Behind each impeller of a small coolant pump, seven of these vanes take the whirl out of the liquid and lead it inward toward the shaft. Please design the vane.

It stands between two flat stainless sheets, each 0.8 mm thick, with 6 mm between them. The lower sheet is a disc of 72 mm diameter; the upper one has a central hole of 40 mm. The vane must stay between those two diameters. Both sheets can have whatever openings you ask for, and their outer faces are free for joining.

Liquid comes in at the outer edge, nearly along the circumference, and should leave nearly radially. At worst the full stage pressure of 0.63 bar stands across one vane. The liquid is water-based coolant with grit, up to 80 °C. With three stages in a pump we need 210,000 vanes a year.

At 210,000 a year this should be a strip from a press tool, so I use 1 mm stainless 304, stamped and bent to one arc. A single radius of 14.7 mm does the whole turn: the vane lies 20° from the circumference at radius 35.1 mm, to meet the whirl, and 70° from it at radius 22 mm. Short straight ends of 1.2 mm finish the strip, still inside both sheets' edges.

The load is small: 0.063 x 6 x 22 = 8 N. What matters is holding the vane in place for welding. Each edge therefore has two tongues, 3 mm long and 0.8 mm high. They pass through slots in the sheets and end flush with the outer faces, where a laser can reach them. The tongues locate the vane, so the weld needs no fixture for its angle.

The model, in CadQuery:

```python
"""Return vane, drawn about the centre of its arc, which lies 21.9 mm from the shaft's axis; z = 0 is the upper face of the lower sheet."""

from math import acos, cos, degrees, radians, sqrt
import cadquery as cq

SHELL_T = 0.8
BLADE_T = 1
BLADE_END = 1.2
VANE_H = 6
VANE_ARC = (22, 35.1, 70, 20)
TONGUE_L = 3
TONGUES_AT = (0.25, 0.7)


def swept_back(r1, r2, angle1, angle2):
    """The one arc that crosses both radii at these angles: its radius, its centre's distance from the axis, and its sweep."""
    radius = (r2**2 - r1**2) / (2 * (r2 * cos(radians(angle2)) - r1 * cos(radians(angle1))))
    centre = sqrt(r1**2 + radius**2 - 2 * r1 * radius * cos(radians(angle1)))
    start, end = (degrees(acos((r**2 - centre**2 - radius**2) / (2 * centre * radius))) for r in (r1, r2))
    return radius, centre, end, start - end


arc = VANE_ARC
height = VANE_H
below = SHELL_T
above = SHELL_T

radius, _, _, sweep = swept_back(*arc)
span = degrees(TONGUE_L / radius)


def section(low, high):
    return cq.Workplane("XZ").moveTo(radius, (low + high) / 2).rect(BLADE_T, high - low)


strip = section(0, height).revolve(sweep, (0, 0, 0), (0, 1, 0))

end = cq.Workplane("XY").box(BLADE_T, BLADE_END, height, centered=(True, False, False))
strip = strip.union(end.translate((radius, -BLADE_END, 0)))
strip = strip.union(end.translate((radius, 0, 0)).rotate((0, 0, 0), (0, 0, 1), sweep))

tongue = section(-below, height + above).revolve(span, (0, 0, 0), (0, 1, 0))
for at in TONGUES_AT:
    strip = strip.union(tongue.rotate((0, 0, 0), (0, 0, 1), at * sweep - span / 2))

result = strip
```
